- Carries the rear end of a telescoping trailer coupler; the rollers run inside its rectangular tube, in pairs.
- Axle: a fixed steel tube of 22.2 mm outside diameter, greased through a hole under each roller.
- The tube's roof lies 26.3 mm above the upper axles, its floor 27.4 mm below the lower one. Neighbouring upper axles are 53 mm apart.
- Sideways, each roller has the room between a damper eye, ending 15.9 mm from the centre plane, and the tube's wall at 33.3 mm. The tube's inside corners have a 4.8 mm radius.
- Load: 3.8 kN per roller, over 36 mm strokes, on structural steel.
- Wet and salty. The upper pairs are regreased now and then, the lower pair is greased only at assembly.
- 12,000 a year, six to a unit.

Roof and neighbour both limit the diameter: 52.4 mm leaves 0.1 mm under the roof and 0.6 mm between two rollers. The width is 16.8 mm, which leaves 0.66 mm of side play in all.

A square outer edge would ride on the tube's corner radius, so that edge has a 5 mm chamfer. The inner one is only broken by 0.3 mm. This leaves 11.5 mm of flat tread. At 3.8 kN that is about 330 N/mm and a contact pressure near 680 MPa. That is a little over the 650 MPa that I like on a structural steel track, but an S355 track goes on yielding under a roller only above some 820 MPa.

A 4 mm chamfer would leave more tread but is too small. The corner's curve begins 4.8 mm from the wall and the tread would end 4 to 4.7 mm from it, so with the roller against the wall its edge would bear on the curve, 0.06 mm below the roof, before the tread bears on the roof. With 5 mm the tread ends 5 to 5.7 mm from the wall, clear of the curve.

The 22.5 mm bore turns on the 22.2 mm axle tube with 0.3 mm of room for grease; for short, slow strokes no bearing is needed. It is turned from C45 bar, hardened, zinc plated and then baked.

CAD program (FreeCAD, mm):

```python
"""Rear roller."""

import FreeCAD as App
import Part
from FreeCAD import Vector

ROLLER_D, ROLLER_W, ROLLER_CHAMFER, ROLLER_BORE = 52.4, 16.8, 5, 22.5

d = ROLLER_D
bore = ROLLER_BORE
length = ROLLER_W
nose = ROLLER_CHAMFER

roller = Part.makeCylinder(d / 2, length)

top = [e for e in roller.Edges if e.BoundBox.ZMin > length / 2]
roller = roller.makeChamfer(nose, top)

bottom = [e for e in roller.Edges if e.BoundBox.ZMax < length / 2]
roller = roller.makeChamfer(0.3, bottom)

roller = roller.cut(Part.makeCylinder(bore / 2, length + 2, Vector(0, 0, -1)))

result = roller
Part.show(result)
```
